Base plate of a 70 kg indoor delivery robot; 2,000 a year. Its underside is 82 mm above the floor. Origin: robot axis, y to the back, mm.

- Wheels 165 × 45 at (±185,0), axle 82.5 up. Carrier legs 32 × 48 pass at (±138,0). Both travel 22 down, 15 up.
- Guide spigots 9.98 × 5 at (±138,±45); their pitch matters.
- Castors, M5 on 46 squares: (±62,-180), (±103,140).
- Posts, M6 from below: (±108,-190), (±192,100), (±112,190).
- M6: (0,-195), (0,55).
- M5: (±88,-112), (±88,-28), (±70,80), (±70,120), (±70,193), (±170,±122).
- M4: (±81,59), (±81,151), (140,81), (140,163).
- M3: ±18.5 in x about (±23,-222), (±185,-100), (±45,215); also (±170,-142).
- Leads: 32 hole at (0,203); 8 mm motor cables rising at (±82,0); a thin lead past the rim at (±200,-142).

The bumper skirt can come in to radius 235. The front castors carry 182 N, 160 ahead of the axle.

Nearly everything in the base screws to this plate, so it should be one flat part with its threads in it. I take 6 mm S235, laser-cut: M5 gets 7.5 turns without nuts. It is powder-coated with threads and guide seats masked.

The disc has a radius of 234 mm, inside the skirt's reach. The plate lies at axle height, so the wheel openings must pass the full diameter: 173 × 55 mm, 4 mm clear at the ends and 5 at the sides. Openings of 72 × 56 for the carrier legs run into them, and 50 × 20 slots let the motor cables rise.

At the axle the middle strip is 150 mm wide. If it took the front castors' load alone, 182 × 160 / (150 × 6²/6) = 32 MPa.

The four guide holes are reamed to 10 mm in a jig, which sets the guides' pitch. The rim narrows to about 7 mm at the corners of the wheel openings, so I don't count on it for strength.

CAD program (CadQuery, mm):

```python
"""Bottom plate."""

import cadquery as cq

CLEAR = {3: 3.4, 4: 4.5, 5: 5.5, 6: 6.6}
TRUNK_D = 32
PLATE_R = 234
PLATE_T = 6
POSTS = [(s * x, y) for x, y in ((108, -190), (192, 100), (112, 190)) for s in (-1, 1)]  # the battery passes between the front pair; board stand and shelves pass between the rear pair
HARNESS_AT = (0, 203)  # the leads of all that hangs under the plate go down here
CASTORS = [(s * x, y) for x, y in ((62, -180), (103, 140)) for s in (-1, 1)]
CASTOR_PITCH = 46
DROP_SENSORS = {f"{name} drop {side}": (s * x, y) for name, x, y in (("front", 23, -222), ("side", 185, -100), ("rear", 45, 215)) for side, s in (("left", -1), ("right", 1))}
DROP_PITCH = 37
BRACKET_REACH = 41
BRACKET_AT = (170, 163)
REED_REACH = 21
REED_Y = REED_REACH - BRACKET_AT[1]
REED_LEAD_X, REED_NOTCH_R = 200, 6  # the switches' lead climbs the skirt past a notch in the bottom plate
WHEEL_D, WHEEL_W, TRACK = 165, 45, 370
AXLE_END = 116
GUIDE_X = 138
GUIDE_Y = 45
GUIDE_SEAT = 10
CARRIER_W = 32
CAP_L = 48
BUFFER_D = 20
ROLL_BAR_Y = 100
BAR_BUSH_X = 70
STRAP_PITCH = 40
BATTERY, BATTERY_Y = (150, 230, 130), -70
GUARD_SCREWS = [(x, BATTERY_Y + y) for x in (-88, 88) for y in (-42, 42)]
BATTERY_STOPS = [(0, BATTERY_Y + s * (BATTERY[1] + BUFFER_D) / 2) for s in (-1, 1)]
RACK_Y = 105
RACK_PITCH = (162, 92)
RESERVE_AT = (140, 122)
RESERVE_PITCH = 82
STAND_SCREWS = [(-70, 193), (70, 193)]


def grid(pitch, at=(0, 0)):
    return [(at[0] + sx * pitch[0] / 2, at[1] + sy * pitch[1] / 2) for sy in (-1, 1) for sx in (-1, 1)]


def pierced(plate, holes):
    """A plate less its round holes, given as (diameter, places)."""
    for d, places in holes:
        plate = plate.cut(cq.Workplane("XY").pushPoints(places).circle(d / 2).extrude(PLATE_T))
    return plate


def windows(width, length, radius, places):
    """Cutters for openings with rounded corners."""
    return cq.Workplane("XY").pushPoints(places).rect(width, length).extrude(PLATE_T).edges("|Z").fillet(radius)


GUIDES = [(x, y) for x in (-GUIDE_X, GUIDE_X) for y in (-GUIDE_Y, GUIDE_Y)]
PILLARS = [(-GUIDE_X, 0), (GUIDE_X, 0)]
CASTOR_SCREWS = [p for at in CASTORS for p in grid((CASTOR_PITCH, CASTOR_PITCH), at)]
DROP_SCREWS = [(x + s * DROP_PITCH / 2, y) for x, y in DROP_SENSORS.values() for s in (-1, 1)]
RACK_POSTS = grid(RACK_PITCH, (0, RACK_Y))
STRAP_SCREWS = grid((2 * BAR_BUSH_X, STRAP_PITCH), (0, ROLL_BAR_Y))
RESERVE_SCREWS = [(RESERVE_AT[0], RESERVE_AT[1] + s * RESERVE_PITCH / 2) for s in (-1, 1)]
MOUNTS = grid((2 * BRACKET_AT[0], 2 * (BRACKET_AT[1] - BRACKET_REACH)))
REEDS = [(s * BRACKET_AT[0], REED_Y) for s in (-1, 1)]
BOTTOM_TAPS = [(6, BATTERY_STOPS), (5, CASTOR_SCREWS + GUARD_SCREWS + STAND_SCREWS + STRAP_SCREWS + MOUNTS), (4, RACK_POSTS + RESERVE_SCREWS), (3, DROP_SCREWS + REEDS)]
REED_NOTCHES = [cq.Vector(s * REED_LEAD_X, REED_Y, 0).normalized() * PLATE_R for s in (-1, 1)]

plate = (
    cq.Workplane("XY")
    .circle(PLATE_R)
    .extrude(PLATE_T)
    .cut(windows(WHEEL_W + 10, WHEEL_D + 8, 8, [(-TRACK / 2, 0), (TRACK / 2, 0)]))
    .cut(windows(CARRIER_W + 40, CAP_L + 8, 6, PILLARS))
    .cut(windows(50, 20, 6, [(16 - AXLE_END, 0), (AXLE_END - 16, 0)]))  # the motors' cables rise through here
)

result = pierced(plate, [(2 * REED_NOTCH_R, REED_NOTCHES)] + BOTTOM_TAPS + [(CLEAR[6], POSTS), (GUIDE_SEAT, GUIDES), (TRUNK_D, [HARNESS_AT])])
```
